The outermost bar of each grabber finger steers the fingertip while another arm pushes it. Please design that bar.

It turns on two collars of 4 mm outside diameter, 35.5 mm apart. Take the knuckle collar as zero and the other on the x axis. On each, the bar has 4.3 mm between the flange and the screw head.

One thing is in the way. A screw head of 5.5 mm diameter reaches into the bar's layer. It sits at (27.4, -4.4) when the hand is open and moves off to (34.2, -9.1) as the hand shuts.

By estimate the bar carries up to 135 N end to end. It is the part that people see first from the side, on a toy that should look wooden. The outer side is free. Rooms are dry, tooling is out, and the yearly need is 1,000.

The gap on the collars is 4.3 mm, so a 4 mm plate turns freely with 0.3 mm of play. Birch plywood gives the wooden look, and a laser cuts the piece complete with no tool.

Both holes are 4.2 mm, 0.2 mm over the collars. The ends have radii of 7 mm at the knuckle and 5 mm at the nose.

With the hand open, the other screw's head lies inside a plain bar's outline. I cut a notch of 3.5 mm radius at (27.5, -4.5), which leaves about 0.6 mm round the head. The head leaves it downward as the hand shuts.

The notch makes the weakest section, 5.5 mm deep, with its middle 1.75 mm off the line of force. At 135 N that gives 135/22 + 135 × 1.75 × 6 / (4 × 5.5²) = 18 MPa, which I accept for plywood.

The part in build123d (millimetres):

```python
"""Finger link."""

import math
from build123d import *

SHEET = 4  # birch plywood, picked at 3.8 to 4.1
COLLAR_D = 4
RUN_D = COLLAR_D + 0.2  # a plate turns on a collar
ORIGIN = Vector(0, 0)
FINGER_NOSE = Vector(35.5, 0)
FINGER_LINK_RIM = [
    (ORIGIN, 7, 70),  # knuckle, back
    ((19.5, -4), 4, 0),
    ((27.5, -4.5), -3.5, 0),  # notch: takes the head of the heel screw when the hand is open
    (FINGER_NOSE, 5, -110),  # nose, gripping edge
]


def turned(point, angle):
    return point.rotate(Axis.Z, angle)


def heading(vector):
    return math.degrees(math.atan2(vector.Y, vector.X))


def meet(a, radius_a, b, radius_b, side):
    """Where two circles cross: left of the line from a to b (side 1), or right of it (-1)."""
    span = (b - a).length
    angle = math.degrees(math.acos((radius_a**2 + span**2 - radius_b**2) / (2 * radius_a * span)))
    return a + turned(Vector(radius_a, 0), heading(b - a) + side * angle)


def tangent_points(corner, following):
    """The two ends of the edge that leaves one round corner and runs into the next."""
    a, radius_a, sweep = Vector(corner[0]), corner[1], corner[2]
    b, radius_b = Vector(following[0]), following[1]
    if sweep:
        centre = meet(a, abs(sweep - radius_a), b, abs(sweep - radius_b), math.copysign(1, sweep))
        return a + (a - centre) * radius_a / (sweep - radius_a), b + (b - centre) * radius_b / (sweep - radius_b)
    outward = turned((b - a).normalized(), -math.degrees(math.acos((radius_a - radius_b) / (b - a).length)))
    return a + outward * radius_a, b + outward * radius_b


def outline(rim):
    """A sketch of tangent lines and arcs."""
    with BuildSketch() as sketch:
        with BuildLine():
            edges = []
            for corner, following in zip(rim, rim[1:] + rim[:1]):
                start, end = tangent_points(corner, following)
                edges.append(RadiusArc(start, end, -corner[2]) if corner[2] else Line(start, end))
            for corner, before, after in zip(rim, edges[-1:] + edges, edges):
                if corner[1]:
                    TangentArc(before @ 1, after @ 0, tangent=before % 1)
        make_face()
    return sketch.sketch


with BuildPart() as link:
    extrude(outline(FINGER_LINK_RIM), SHEET)
    with Locations(ORIGIN, FINGER_NOSE):
        Hole(RUN_D / 2)

result = link.part
```
